In a servo motor the rear ball bearing fixes the shaft lengthwise, and an encoder's gap depends on it. This part keeps the bearing's outer ring in its seat. Datum: the bracket's floor round that seat, and the shaft's axis.

- The outer ring is 35 across and stands 0.08 to 0.2 above the floor. It must be clamped at both limits.
- Thrust away from the floor is 322 N: 147 N from the shaft and 175 N from a preload spring.
- Three M3 threads lie on a 42 circle, 120° apart.
- A circlip 21.5 across turns with the shaft in the middle.
- Room: 50.4 across, and 5 high over the screws, heads included; 2.5 high elsewhere.
- Dry, 100 °C. 30,000 a year.

A flat steel ring with three ears does the job. It is pierced and blanked from 2 mm DC01 strip, tumbled and zinc plated.

The 30 bore overlaps the bearing's outer ring by 2.5 all round and stays 4.25 clear of the turning circlip. The ring is 40 across. The ears have a radius of 3.9 round their screws and reach 24.9 from the axis, 0.3 inside the room. Each screw carries 322 / 3 = 107 N of thrust.

The plate has no step for the bearing. As the outer ring always stands proud of the floor, the screws dish the plate a little, and it presses on the ring whatever the bearing's width. A plate that lay flat on the floor could leave the ring loose. With 2 mm of steel over the proud ring, 2.8 of height is left for the screw heads.

CAD program (CadQuery, mm):

```python
"""Bearing retainer. z = 0 is its face on the bearing's outer ring, 0.08 to 0.2 above the bracket's floor."""

import cadquery as cq

M3_HOLE = 3.4
LIP_D = 30
RETAINER_CIRCLE, RETAINER_ANGLE, RETAINER_D, RETAINER_T, EAR_R = 42, 90, 40, 2, 3.9


def make_bearing_retainer():
    ears = (
        cq.Workplane("XY")
        .polarArray(RETAINER_CIRCLE / 2 - EAR_R / 2, RETAINER_ANGLE, 360, 3)
        .slot2D(3 * EAR_R, 2 * EAR_R)
        .extrude(RETAINER_T)
    )
    return (
        cq.Workplane("XY")
        .circle(RETAINER_D / 2)
        .extrude(RETAINER_T)
        .union(ears)
        .faces(">Z")
        .workplane(origin=(0, 0, RETAINER_T))
        .hole(LIP_D)
        .polarArray(RETAINER_CIRCLE / 2, RETAINER_ANGLE, 360, 3)
        .hole(M3_HOLE)
    )


result = make_bearing_retainer()
```
